This plate is chassis and back of a 58 g toy beetle that shakes itself along with 1.5 N at 117 Hz and gets dropped; 30,000 are needed a year. Measured from the round body's centre on the underside, x toward the tail, it takes a motor (20.1 mm round, 15.1 over flats, axis 7.95 below, x −17.5 to 7.5) under a 16 × 10 × 2 foam pad at x −7.5 that wants 30% squeeze; a 24 mm flywheel at x −27 to −25.4 that must show on top, with a weight whose nut reaches back to x −23, 8.6 from the axis, and whose screw to x −22, 7.5 from the axis; a motor cover at (−9.5, ±15.5), 4.3 below; a battery case at (20.3, ±15.5), 4.5 below, with blades to y ±31; a switch body 15 × 6.8 at x 32.6, screws 19 apart; wall rollers at (−46.2, ±8.8); 0.6 mm wire legs at (−51, 0) and (26.8, ±20.5); and the motor's 1.3 mm white lead, to be held clear of the battery case at (24.8, −10) and (16.2, −7.5). Screws are 2.6 × 8, but 2 × 6 for case and switch.

The plate has to place nine kinds of neighbour and survive falls, so it is one ABS moulding, parted at its underside.

- It is 3 mm thick: the leg screws get three threads in it, and the flywheel's rim still rises 1.05 mm through the window.
- The 74.5 mm circle covers the battery blades. A 31 mm head carries rollers and front leg, and two cheeks join it to the circle.
- The window is 7.3 × 16.2 mm on top and flares to 21.2 underneath, where the wheel is wider.
- The pad's recess is 1 mm deep. With 0.4 mm between plate and can, the pad is squeezed from 2 to 1.4 mm.
- Two pairs of ribs cradle the can and two end stops place it within 0.15 mm at either end, so it lies still before the cover goes on.
- Bosses under rollers, cover and case lengthen the threads and keep those screw tips inside.
- Past 0.6 mm of wire and 3 mm of plate, the tips of the 8 mm leg screws would stand 4.4 mm out of the back, where they can hurt a child. So each leg's hole runs on through a post on top, 5.4 mm across and 4.8 mm high, which hides the tip by 0.4 mm. The head sticker's designer is asked to turn its 3 mm hole into a slot 6 mm wide, open to its front edge, so that it can be laid round the front post.
- Two small posts beside each leg's wire stop it from swivelling. The outer post of each rear leg, at (30.2, ±21.55), would hang 0.5 mm over the edge of the plain circle, and a third of its root would hold on nothing. So the edge has a round lobe about each of these two posts, 2.5 mm across and 2.5 mm thick, which ends below the plate's rounded top edge.

CAD program (build123d, mm):

```python
"""Body plate. Underside on z = 0."""

from math import radians, tan
from build123d import *

DRAFT = 1  # degrees, on moulded walls
RIB_DRAFT = 0.6  # on ribs and in narrow rooms
WALL = 1.2  # of the small mouldings
ROOT_R = 0.4  # in inside corners
LEAD_IN = 0.3  # chamfer at the mouth of a hole
LARGE_PILOT = 2.1
MEDIUM_PILOT = 1.6
PLATE_T = 3
PLATE_EDGE_R = 0.4
BODY_D = 74.5
HEAD_X, HEAD_D = -39, 31
CHEEK_X, CHEEK_Y, CHEEK_D = -28.8, 11.5, 22.5
WINDOW_FRONT, WINDOW_REAR, WINDOW_W = -29.5, -22.2, 16.2  # plain and open: only the flywheel's smooth rim rises through it
WINDOW_FLARE_W, WINDOW_LAND = 21.2, 0.5  # flared underneath round the flywheel
RELIEF_R, RELIEF_REAR = 8.7, -19.7  # hollow behind the window, about the motor's axis: the weight's nut and tip pass under it however the shaft is set
NOTCH_X, NOTCH_W = 29, 15.4
COVER_SCREW_X, COVER_SCREW_Y = -9.5, 15.5
COVER_BOSS_D, COVER_BOSS_H = 5.4, 4.3  # so high that the screws' tips stay inside the plate
CASE_X, CASE_POST_Y = 20.3, 15.5
CASE_POST_D, CASE_POST_H = 4.6, 4.5
SWITCH_X, SWITCH_PITCH = 32.6, 19
SWITCH_BOSS_D, SWITCH_BOSS_H = 4.4, 3.2
EYE_X, EYE_Y, EYE_POST_D, EYE_POST_H = -46.2, 8.8, 5, 0.9
EYE_BOSS_D, EYE_BOSS_H = 5.3, 1.5  # with post and plate, two diameters of thread that hide the screw's tip
FRONT_LEG_X, REAR_LEG_X, REAR_LEG_Y = -51, 26.8, 20.5
LEG_POST_X, LEG_POST_Y, LEG_POST_D, LEG_POST_H = 3.4, 1.05, 1.3, 1.3  # from the leg's screw
LOBE_D, LOBE_T = 2.5, 2.5  # carries a rear leg's outer post past the plate's edge, and ends below that edge's rounding
TIP_POST_D, TIP_POST_H = 5.4, 4.8  # on top: hides the tip of a leg's screw, 4.4 above the plate
GUARD_W, GUARD_H = 10, 4  # low wall that stands in the arched opening at the front of the motor cover
CRADLE_X, CRADLE_H, CRADLE_PLAY, CRADLE_INSET = (-14.5, -1.5), 3.2, 0.2, 0.1  # ribs that take the 130 can between them and lead the cover over it
END_STOP_W, END_STOP_H, END_STOP_PLAY, END_STOP_LEAD = 6, 3.6, 0.15, 0.7  # one at each end of the motor
FORKS, FORK_D, FORK_H = ((24.8, -10), (16.2, -7.5)), 1.8, 5.4  # pairs of posts that hold the motor's white lead clear of the battery case
PAD_X, PAD_L, PAD_W, PAD_R, PAD_T = -7.5, 16, 10, 1, 2
PAD_SQUEEZE, PAD_PLAY = 0.6, 0.3  # 30%: it presses the can into the motor cover with 16 N, and with 10 to 25 N over the mouldings' scatter
MOTOR_GAP = 0.4  # between the can's flat and the plate
MOTOR_D = 20.1
MOTOR_FLATS = 15.1
MOTOR_L = 25
MOTOR_X = -17.5  # the can's front
AXIS_DEPTH = MOTOR_FLATS / 2 + MOTOR_GAP  # under the plate
SADDLE_R = MOTOR_D / 2
HOOD_FRONT = -30
CROSS_WALL = 1.4
LEAD_D = 1.3
LEAD_GRIP = 0.1
LEG_SCREWS = [(FRONT_LEG_X, 0), (REAR_LEG_X, -REAR_LEG_Y), (REAR_LEG_X, REAR_LEG_Y)]


def pair(x, y):
    """A place on the left side and its twin on the right."""
    return [(x, -y), (x, y)]


def lean(height, angle=DRAFT):
    return height * tan(radians(angle))


def post(d, height, angle=DRAFT):
    """A drafted round post, d across at its root on z = 0; a negative height hangs down."""
    way = Plane.XY if height > 0 else Plane.XY.rotated((180, 0, 0))
    return Solid.make_cone(d / 2, d / 2 - lean(abs(height), angle), abs(height), way)


def boss(d, height, lead_in=0):
    """A drafted boss that hangs under z = 0, with a radius at its root."""
    with BuildPart() as part:
        with BuildSketch(Plane.XZ) as side:
            Polygon((0, -height), (d / 2 - lean(height), -height), (d / 2, 0), (d / 2 + 2 * ROOT_R, 0), (d / 2 + 2 * ROOT_R, ROOT_R), (0, ROOT_R), align=None)
            fillet(side.vertices().sort_by_distance((d / 2, 0, 0))[0], ROOT_R)
            if lead_in:
                chamfer(side.vertices().sort_by_distance((d / 2, -height, 0))[0], lead_in)
        revolve(axis=Axis.Z)
    return part.part


def mouth(d, way):
    """The lead-in of a hole of diameter d that starts on z = 0 and runs up (1) or down (-1)."""
    return post(d + 2 * LEAD_IN, way * 2 * LEAD_IN, 45)


def block(x0, x1, y0, y1, root, tip, angle=RIB_DRAFT):
    """A drafted block with these edges at the height root, narrowing toward the height tip; a negative angle widens it."""
    with BuildPart() as part:
        for z, less in ((root, 0), (tip, lean(abs(tip - root), angle))):
            with BuildSketch(Plane.XY.offset(z)):
                with Locations(((x0 + x1) / 2, (y0 + y1) / 2)):
                    Rectangle(abs(x1 - x0) - 2 * less, abs(y1 - y0) - 2 * less)
        loft(ruled=True)
    return part.part


def ladybug_outline(inset=0):
    with BuildSketch() as outline:
        Circle(BODY_D / 2 - inset)
        with Locations((HEAD_X, 0)):
            Circle(HEAD_D / 2 - inset)
        with Locations(*pair(CHEEK_X, CHEEK_Y)):
            Circle(CHEEK_D / 2 - inset)
    return outline.sketch


def plate_hollows():
    """Open to the underside: the flywheel's flared window, the relief behind it and the recess for the foam pad."""
    with BuildPart() as hollows:
        with BuildSketch(Plane.YZ.offset(WINDOW_FRONT)):
            side = [(WINDOW_FLARE_W / 2, 0), (WINDOW_W / 2, PLATE_T - WINDOW_LAND), (WINDOW_W / 2, PLATE_T)]
            Polygon(*side, *[(-y, z) for y, z in reversed(side)], align=None)
        extrude(amount=WINDOW_REAR - WINDOW_FRONT)
        with BuildSketch(Plane.YZ.offset(WINDOW_REAR)):
            with Locations((0, -AXIS_DEPTH)):
                Circle(RELIEF_R)
            Rectangle(WINDOW_W, PLATE_T, align=(Align.CENTER, Align.MIN), mode=Mode.INTERSECT)
        extrude(amount=RELIEF_REAR - WINDOW_REAR)
        with BuildSketch():
            with Locations((PAD_X, 0)):
                RectangleRounded(PAD_L + 2 * PAD_PLAY, PAD_W + 2 * PAD_PLAY, PAD_R)
        extrude(amount=PAD_T - PAD_SQUEEZE - MOTOR_GAP, taper=DRAFT)
    return hollows.part


def motor_seat():
    """Under z = 0: two pairs of cradle ribs and an end stop at each end of the motor, all with lead-ins."""
    with BuildPart() as seat:
        for x in CRADLE_X:
            add(block(x - WALL / 2, x + WALL / 2, CRADLE_INSET - SADDLE_R, SADDLE_R - CRADLE_INSET, 0, -CRADLE_H))
        chamfer(seat.edges().filter_by(Axis.X).group_by(Axis.Z)[0], LEAD_IN)
        with Locations((MOTOR_X, 0, -AXIS_DEPTH)):
            Cylinder(MOTOR_D / 2 + CRADLE_PLAY, 2 * MOTOR_L, rotation=(0, 90, 0), mode=Mode.SUBTRACT)
        for face, way in ((MOTOR_X - END_STOP_PLAY, -1), (MOTOR_X + MOTOR_L + END_STOP_PLAY, 1)):
            stop = block(face, face + way * CROSS_WALL, -END_STOP_W / 2, END_STOP_W / 2, 0, -END_STOP_H)
            add(stop.chamfer(END_STOP_LEAD, None, [stop.edges().group_by(Axis.Z)[0].sort_by(Axis.X, reverse=way < 0)[0]]))
    return seat.part


with BuildPart() as plate:
    extrude(ladybug_outline(), amount=PLATE_T, taper=DRAFT)
    fillet(plate.faces().sort_by(Axis.Z)[-1].edges(), PLATE_EDGE_R)
    for places, d, height, lead_in in (
        (pair(COVER_SCREW_X, COVER_SCREW_Y), COVER_BOSS_D, COVER_BOSS_H, LEAD_IN),
        (pair(CASE_X, CASE_POST_Y), CASE_POST_D, CASE_POST_H, 0),
        (pair(SWITCH_X, SWITCH_PITCH / 2), SWITCH_BOSS_D, SWITCH_BOSS_H, 0),
        (pair(EYE_X, EYE_Y), EYE_BOSS_D, EYE_BOSS_H, 0),
    ):
        with Locations(*places):
            add(boss(d, height, lead_in))
    add(motor_seat())
    with Locations(*FORKS):
        with Locations(*pair(0, (FORK_D + LEAD_D - LEAD_GRIP) / 2 - lean(FORK_H / 2, RIB_DRAFT))):
            fork_post = post(FORK_D, -FORK_H, RIB_DRAFT)
            add(fork_post.chamfer(LEAD_IN, None, [fork_post.edges().sort_by(Axis.Z)[0]]))
    with Locations(*pair(REAR_LEG_X + LEG_POST_X, REAR_LEG_Y + LEG_POST_Y)):
        add(post(LOBE_D, LOBE_T))
    with Locations(*LEG_SCREWS):
        with Locations(*pair(LEG_POST_X, LEG_POST_Y)):
            add(post(LEG_POST_D, -LEG_POST_H))
    with Locations(*[(x, y, PLATE_T) for x, y in pair(EYE_X, EYE_Y)]):
        add(post(EYE_POST_D, EYE_POST_H))
    with Locations(*[(x, y, PLATE_T) for x, y in LEG_SCREWS]):
        add(post(TIP_POST_D, TIP_POST_H))
    add(block(HOOD_FRONT - WALL, HOOD_FRONT, -GUARD_W / 2, GUARD_W / 2, 0, -GUARD_H, DRAFT))
    add(plate_hollows(), mode=Mode.SUBTRACT)
    with Locations((NOTCH_X, 0)):
        Box(BODY_D, NOTCH_W, 4 * PLATE_T, align=(Align.MIN, Align.CENTER, Align.CENTER), mode=Mode.SUBTRACT)
    with Locations(*LEG_SCREWS):  # drafted upward from the parting, through plate and post
        add(post(LARGE_PILOT, 3 * PLATE_T, -RIB_DRAFT), mode=Mode.SUBTRACT)
        add(mouth(LARGE_PILOT, 1), mode=Mode.SUBTRACT)
    for places, d, start, way in (  # pilot holes, drafted both ways from the parting and chamfered where the screw enters
        (pair(COVER_SCREW_X, COVER_SCREW_Y), LARGE_PILOT, -COVER_BOSS_H, 1),
        (pair(CASE_X, CASE_POST_Y), MEDIUM_PILOT, -CASE_POST_H, 1),
        (pair(EYE_X, EYE_Y), LARGE_PILOT, PLATE_T + EYE_POST_H, -1),
        (pair(SWITCH_X, SWITCH_PITCH / 2), MEDIUM_PILOT, PLATE_T, -1),
    ):
        with Locations(*places):
            for depth in (2 * PLATE_T, -2 * PLATE_T):
                add(post(d, depth, -RIB_DRAFT), mode=Mode.SUBTRACT)
            with Locations((0, 0, start)):
                add(mouth(d, way), mode=Mode.SUBTRACT)

result = plate.part
```
